Fitters lift a robot's water cannon, about 25 kg, off its deck by hand: one hand on this grip, the other under the nozzle.

- It stands out sideways from a cast aluminium lug, 21 mm thick, rounded at 13.5 mm radius, with an M10 thread right through. The lug's face is left as cast: it falls away at 3° to both sides of an upright ridge through the thread's axis.
- Load: about 130 N at the middle of the grip, square to it.
- It must suit a gloved hand and must not work loose.
- Outdoors, wet and hot.
- A round motor stands upright ahead of it: its surface is 39 mm from the thread's axis, and it lies 39 to 99 mm out from the lug.
- 30 a year.

A gloved hand needs about 100 mm of grip and something thicker than a bolt. So the handle is a plain bar, 25.4 mm across and 135 mm long, turned from 6061-T6. It is light and sits well on an aluminium lug. Beside the motor it leaves 26 mm for the fingers, which is tight in a thick glove.

The weak place is where it meets the lug. With the hand 87 mm out, 130 N bends the joint with 11 N m, which a bare M10 thread should not carry. The handle therefore has a 20 mm shoulder, to be pulled flat against the lug. About 3.8 kN of tightening keeps that face closed, and puts 80 MPa into the 7.8 mm neck behind it. The neck also lets the thread run out, so that it can't hold the shoulder off the lug.

The shoulder needs a flat seat for this. The lug's cast face is a ridge, and stands back 0.5 mm under the edges of the shoulder, which would bear on a line and rock. Before the handle goes on, the lug must be spot-faced square to the thread, 22 mm across and 0.6 mm deep. This is asked of the lug's designer. It leaves 20.4 mm of lug, enough for the 20 mm of neck and thread.

And 3.8 kN takes about 8 N m, more than a hand can twist into a smooth 25 mm bar. The free end therefore has two spanner flats, 22 mm across, over its last 15 mm, where a spanner passes outside the motor. The handle is tightened to 10 N m with medium thread lock, so that it doesn't work loose. That pulls with about 5 kN and puts 105 MPa into the neck; 6061-T6 yields at about 240 MPa.

The thread is 17 mm long, 1.7 diameters, for the soft casting. From the shoulder the bar widens over 40 mm to full size, and its free end has a 3 mm chamfer.

The model, in CadQuery:

```python
"""Carrying handle, drawn standing on its thread: z = 0 is the lug's spot face, and z runs out along the grip. LUG_W is the length of neck and thread."""

import math
import cadquery as cq

LUG_W = 20
HANDLE_L = 135
HANDLE_D = 25.4
SPANNER_FLATS = (22, 15)  # across, and in from the free end; for 10 N m, with medium thread lock

# the chamfer at the spot face runs 1 mm back along the face and 1 mm up the taper
flare = HANDLE_D / 2 - 10
taper_l = math.hypot(flare, 40)

# half the section, as (radius, height)
section = [
    (0, -LUG_W),
    (5 - 1, -LUG_W),
    (5, -LUG_W + 1),
    (5, -3),
    (3.9, -3),
    (3.9, 0),
    (10 - 1, 0),
    (10 + flare / taper_l, 40 / taper_l),
    (HANDLE_D / 2, 40),
    (HANDLE_D / 2, HANDLE_L - 3),
    (HANDLE_D / 2 - 3, HANDLE_L),
    (0, HANDLE_L),
]

part = cq.Workplane("XZ").polyline(section).close().revolve(360, (0, 0), (0, 1))

flats = (
    cq.Workplane("XY", origin=(0, 0, HANDLE_L))
    .pushPoints([(0, s * (SPANNER_FLATS[0] + HANDLE_D) / 2) for s in (-1, 1)])
    .box(HANDLE_D, HANDLE_D, 2 * SPANNER_FLATS[1])
)

result = part.cut(flats)
```
